One phase of a servo motor has five coils in parallel. This conductor joins them to the phase's supply lead.
- It lies in a moulded groove 1.2 wide, at radius 51.5. Heights count from the groove's floor; the ribs beside it are 4.8 high.
- Coil ends: wires of 0.9, which arrive radially at a height of 7.15, at 5°, 77°, 149°, 221° and 293° from the first tooth. They are laser-welded.
- Supply lead: 4 mm², 3.6 over its insulation, welded at 227.5° at a height of 13.
- Current: 22.4 A continuously and 110 A for moments, shared equally by the coils.
- Other phases lie in grooves 3 further out, so it may not lean out of its own.
- 3,000 a year.

Copper sheet of 1 mm, laser-cut flat and then rolled into an open hoop: the flat blank carries every fork and the lug, and no tool is needed for 3,000 a year. It is tinned.

On edge, the strip is 3.5 high and fills little of the radius. Its busiest stretch, beside the lug, carries four coils: 22.4 x 4 / 5 = 18 A through 3.5 mm², or 5 A/mm². Peaks bring 25 A/mm², but only for moments.

Five forks, 4 wide, rise to 9.2. Their slots are 1 wide and end at 6.7, so a wire of 0.9 drops in at its own height, 1.9 clear of the ribs, where the laser can reach it.

The lug is 5 wide and 15.5 high, which lifts the thick lead over the forks. The hoop spans 298° and stops just past the last fork, since nothing needs the rest.

The part in build123d (millimetres):

```python
"""Bus ring U. z = 0 is the groove's floor. The first tooth lies toward +y, and angles count from it counter-clockwise, seen from above (+z)."""

from math import degrees, radians
from build123d import *

TEETH = 15
BUS_T, BUS_H, BUS_R = 1, 3.5, {"U": 51.5, "V": 54.5, "W": 57.5, "star": 60.5}
FORK_W, FORK_SLOT, FORK_FLOOR, FORK_H, FORK_ANGLE = 4, 1, 6.7, 9.2, 5
TAB_W, TAB_H, TAB_ANGLE, TAB_TOOTH = 5, 15.5, 11.5, {"U": 9, "V": 10, "W": 11}


def half_section(*points):
    """A closed outline of (radius, z) to revolve about z."""
    with BuildSketch(Plane.XZ) as s:
        with BuildLine():
            Polyline(*points, close=True)
        make_face()
    return s.sketch


def ring_section(inner, outer, start, end):
    return half_section((inner, start), (outer, start), (outer, end), (inner, end))


PITCH = 360 / TEETH
TOOTH_ANGLES = [k * PITCH for k in range(TEETH)]
FORKS = {"star": [a - FORK_ANGLE for a in TOOTH_ANGLES], **{phase: [a + FORK_ANGLE for a in TOOTH_ANGLES[k::3]] for k, phase in enumerate("UVW")}}
TABS = {phase: TOOTH_ANGLES[k] + TAB_ANGLE for phase, k in TAB_TOOTH.items()}


def bus_outline(name):
    """The angle at which a bus ring starts, and its edge as (length along the strip, height), tooth by tooth."""
    fork = [(-FORK_W / 2, BUS_H), (-FORK_W / 2, FORK_H), (-FORK_SLOT / 2, FORK_H), (-FORK_SLOT / 2, FORK_FLOOR)]
    tab = [(-TAB_W / 2, BUS_H), (-TAB_W / 2, TAB_H)]
    teeth = sorted([(a, fork) for a in FORKS[name]] + [(a, tab) for phase, a in TABS.items() if phase == name])
    start = teeth[0][0] - FORK_ANGLE
    edge = [(radians(a - start) * BUS_R[name] + side * x, z) for a, half in teeth for side in (1, -1) for x, z in half[::side]]
    end = edge[-1][0] + edge[0][0]
    return start, [(0, 0), (0, BUS_H), *edge, (end, BUS_H), (end, 0)]


name = "U"

r, (start, outline) = BUS_R[name], bus_outline(name)
with BuildPart() as p:
    revolve(Rot(0, 0, 90 + start) * ring_section(r - BUS_T / 2, r + BUS_T / 2, 0, BUS_H), Axis.Z, degrees(outline[-1][0] / r))
    for (a, z), (b, level) in zip(outline, outline[1:]):
        if z == level > BUS_H:
            revolve(Rot(0, 0, 90 + start + degrees(a / r)) * ring_section(r - BUS_T / 2, r + BUS_T / 2, BUS_H, z), Axis.Z, degrees((b - a) / r))

result = p.part
```
